- Joins an upright side plate to a level turntable plate at a right angle; the two side plates carry a robot's arm.
- Datum: the middle of the joint, on the turntable plate; y runs along it.
- Side plate, 4.76 thick: M4 clearance holes at y = ±47 and seats for Ø4 dowels at ±39, all 6 above the turntable plate. Its foot runs from y = −82 to 56.
- Turntable plate, 4.76 thick: M4 threads at y = ±28 and seats for Ø4 dowels at ±19, on a line 5 from the side plate.
- The side plate's edge doesn't touch the turntable plate, so this part alone sets its height.
- Worst load: 20 Nm, tipping the side plate along y.
- Outdoors. 60 a year.

Height and squareness come from this piece alone, so it is a solid bar and not a bent angle, whose corner would spring. A length of 6061 flat bar, 10 × 12 and 110 long, is sawn, then drilled, tapped and reamed in one jig, and anodised.

Being 12 high puts the side row at mid-height; being 10 wide puts the upright row in the middle. The two rows cross at different places along the bar, at least 11 apart, so no hole cuts another.

At the side plate the dowels carry the load and the screws only clamp: 20 Nm over dowels 78 apart is 256 N each, 20 MPa of shear. At the turntable plate the upright screws hold the bar down. The dowels' holes are 0.03 under size for a press fit, so the dowels stay in the bar when the plates come off. The side screws find M4 threads through the full 10 mm.

The model, in OpenSCAD:

```openscad
// Foot bar. Its origin is the middle of the bar, 6 above the turntable plate.

$fn = 96;

CLEAR_4 = 4.5;
TIGHT = 0.03;
DOWEL_D = 4;
BAR_W = 10;
BAR_H = 12;
BAR_L = 110;
BAR_SIDE = [-47, 47];
BAR_DOWN = [-28, 28];
BAR_SIDE_DOWELS = [-39, 39];
BAR_DOWN_DOWELS = [-19, 19];
eps = 0.1;

// Holes down through the bar, at the given places along it.
module holes_down(spots, d) {
    for (y = spots)
        translate([0, y, 0])
            cylinder(d = d, h = BAR_H + 2 * eps, center = true);
}

// Holes through the bar from side to side, at the given places along it.
module holes_side(spots, d) {
    for (y = spots)
        translate([0, y, 0])
            rotate([0, 90, 0])
                cylinder(d = d, h = BAR_W + 2 * eps, center = true);
}

difference() {
    cube([BAR_W, BAR_L, BAR_H], center = true);
    holes_down(BAR_DOWN, CLEAR_4);
    holes_side(BAR_SIDE, 4);
    holes_down(BAR_DOWN_DOWELS, DOWEL_D - TIGHT);
    holes_side(BAR_SIDE_DOWELS, DOWEL_D - TIGHT);
}
```
